- Locks a plug-in module into its bay and springs back by itself; a thumb releases it with 20 N at most.
- Datum: module's rear left lower corner; x right, y forward, z up. It lies on the inner face (x 1) of the left wall.
- Fixed by a 2 mm rivet at y 126, z 18; guided by a 3 mm pin at y 156.2, z 22.
- The wall has slots at y 170.2–180.6, z 13.6–16.4 and 23.6–26.4. The bay's slot edge stands at y 180.4, up to 0.5 mm off the wall's outer face (x 0).
- Going in, the bay's wall must push it aside.
- A plastic tab is moulded on its front end, centred at x 4.2, z 20, y 190–211.5; the thumb presses at about y 204.
- An inlet flange stops it at x 6.3, y 185–188.
- A careless pull puts 100 N on it.
- Indoor use; 20,000 a year.

Spring, catch and release arm are one strip, so there is no pivot or coil spring to fit. It is half-hard stainless 304, 1.2 × 12.2, from a progressive die and tumbled. Yield is 760 MPa.

Length sets the thumb force. Bending starts at about y = 128.5, so the arm is 75.5, and 16 N bends it by 6.6 mm at the tab: 5.9 of travel and 0.7 of set (E = 195 GPa). The catches sink about 3 mm and stand 2.1 proud, so they clear. Stress at the root is 405 MPa.

A flat leaf would come back to the wall with no force left, so nothing would hold the catches out in their slots. This one has a set of 0.7° toward the wall at y = 150. The program draws it free, so at y = 185 it lies 0.4 mm into the wall. Once riveted, the leaf bears on the wall's front edge there with about 2 N; a set beside the rivet would be pressed flat there and leave the catches loose. The set raises the thumb's force from 14 N to 16 and the root's stress from 360 MPa to 405, both still within limits.

Two catches are bent out of the strip's edges. Their rear ends are ramped over 6.5 for entry, and their front faces are square at y = 180.4. A pull bears outside the leaf's plane, so it turns the catches outward, further into the slot.

The front end is cranked 2.6 inward to the tab's plane. A 4 mm hole there lets the plastic key through. The guide hole is 3.5, which leaves the pin play as the leaf bends.

CAD program (OpenSCAD, mm):

```openscad
// Latch leaf.

$fn = 96;

H = 40;
T = 1; // sheet
MID = H / 2;
RELIEF = 1;
RIVET_HOLE = 2.1;
LEAF_T = 1.2;
LEAF_W = 12.2;
LEAF_Y = [116, 209.5];
LEAF_RIVET = [126, MID - 2];
LEAF_GUIDE = [156.2, MID + 2];
GUIDE_HOLE = 3.5;
LEAF_CRANK = [191.5, 194.5];
LEAF_SET = 2.6;
LEAF_PRESET_Y = 150;
LEAF_PRESET = 0.7; // set toward the wall by so many degrees
CATCH_Y = [170.4, 180.4];
CATCH_IN = 0.3;
CATCH_OUT = 2.1;
CATCH_RAMP = 6.5;
TAB_X = T + LEAF_T / 2 + LEAF_SET;
TAB_KEY_Y = 205;
TAB_KEY_D = 4; // hole in the leaf that keys the tab

eps = 0.01;

x = T + LEAF_T / 2;
low = MID - LEAF_W / 2;
high = MID + LEAF_W / 2;
web = LEAF_W / 2 - 2 * LEAF_T;
half = LEAF_T / 2;

function arc(c, r, from, to, n = 24) =
    [for (i = [0:n]) let (a = from + (to - from) * i / n) c + r * [cos(a), sin(a)]];

// cranked strip, both faces of a bend about one centre
module strip() {
    bend = atan2(LEAF_SET, LEAF_CRANK[1] - LEAF_CRANK[0]);
    setback = (LEAF_T + half) * tan(bend / 2);
    c0 = [x + half + LEAF_T, LEAF_CRANK[0] - setback];
    c1 = [TAB_X - half - LEAF_T, LEAF_CRANK[1] + setback];
    polygon(concat(
        [[x - half, LEAF_Y[0] - 1]],
        arc(c0, 2 * LEAF_T, 180, 180 - bend),
        arc(c1, LEAF_T, -bend, 0),
        [[TAB_X - half, LEAF_Y[1] + 1], [TAB_X + half, LEAF_Y[1] + 1]],
        arc(c1, 2 * LEAF_T, 0, -bend),
        arc(c0, LEAF_T, 180 - bend, 180),
        [[x + half, LEAF_Y[0] - 1]]
    ));
}

module rounded(size, r) {
    offset(r = r) offset(delta = -r) square(size, center = true);
}

// the leaf seen along X, with Y to the right and Z up
module outline() {
    difference() {
        translate([(LEAF_Y[0] + LEAF_Y[1]) / 2, MID])
            rounded([LEAF_Y[1] - LEAF_Y[0], LEAF_W], 1.5);

        // reliefs beside the catches
        for (side = [-1, 1])
            translate([(CATCH_Y[0] + CATCH_Y[1]) / 2, MID + side * (web + LEAF_W) / 2])
                rounded([CATCH_Y[1] - CATCH_Y[0] + 2 * RELIEF, LEAF_W - web], 0.4);

        for (hole = [[LEAF_RIVET, RIVET_HOLE], [LEAF_GUIDE, GUIDE_HOLE], [[TAB_KEY_Y, MID], TAB_KEY_D]])
            translate(hole[0]) circle(d = hole[1]);
    }
}

// section in X and Z, rounded at x1 only
module channel(x0, x1, z0, z1, r) {
    polygon(concat(
        [[x0, z0]],
        arc([x1 - r, z0 + r], r, -90, 0),
        arc([x1 - r, z1 - r], r, 0, 90),
        [[x0, z1]]
    ));
}

// two catches, ramped toward the rear
module catches() {
    difference() {
        translate([0, CATCH_Y[1], 0])
            rotate([90, 0, 0])
                linear_extrude(CATCH_Y[1] - CATCH_Y[0])
                    difference() {
                        channel(-CATCH_OUT, x + half, low, high, 2 * LEAF_T);
                        channel(-CATCH_OUT - 1, x - half, low + LEAF_T, high - LEAF_T, LEAF_T);
                    }

        // ramp
        linear_extrude(H)
            polygon([
                [CATCH_IN, CATCH_Y[0]],
                [-CATCH_OUT, CATCH_Y[0] + CATCH_RAMP],
                [-CATCH_OUT - 1, CATCH_Y[0] + CATCH_RAMP],
                [-CATCH_OUT - 1, CATCH_Y[0] - 1],
                [CATCH_IN, CATCH_Y[0] - 1]
            ]);
    }
}

module straight_leaf() {
    intersection() {
        translate([0, 0, low - 1]) linear_extrude(LEAF_W + 2) strip();
        rotate([90, 0, 90]) linear_extrude(TAB_X + 1) outline();
    }
    catches();
}

module behind(y) {
    translate([-CATCH_OUT - 1, LEAF_Y[0] - 1, 0])
        cube([TAB_X + CATCH_OUT + 2, y - LEAF_Y[0] + 1, H]);
}

// set toward the wall, drawn free; it turns about the inner face, so that no gap opens
module leaf() {
    pivot = [x + half, LEAF_PRESET_Y, 0];
    intersection() {
        straight_leaf();
        behind(LEAF_PRESET_Y);
    }
    translate(pivot)
        rotate([0, 0, LEAF_PRESET])
            translate(-pivot)
                difference() {
                    straight_leaf();
                    behind(LEAF_PRESET_Y - eps);
                }
}

leaf();
```
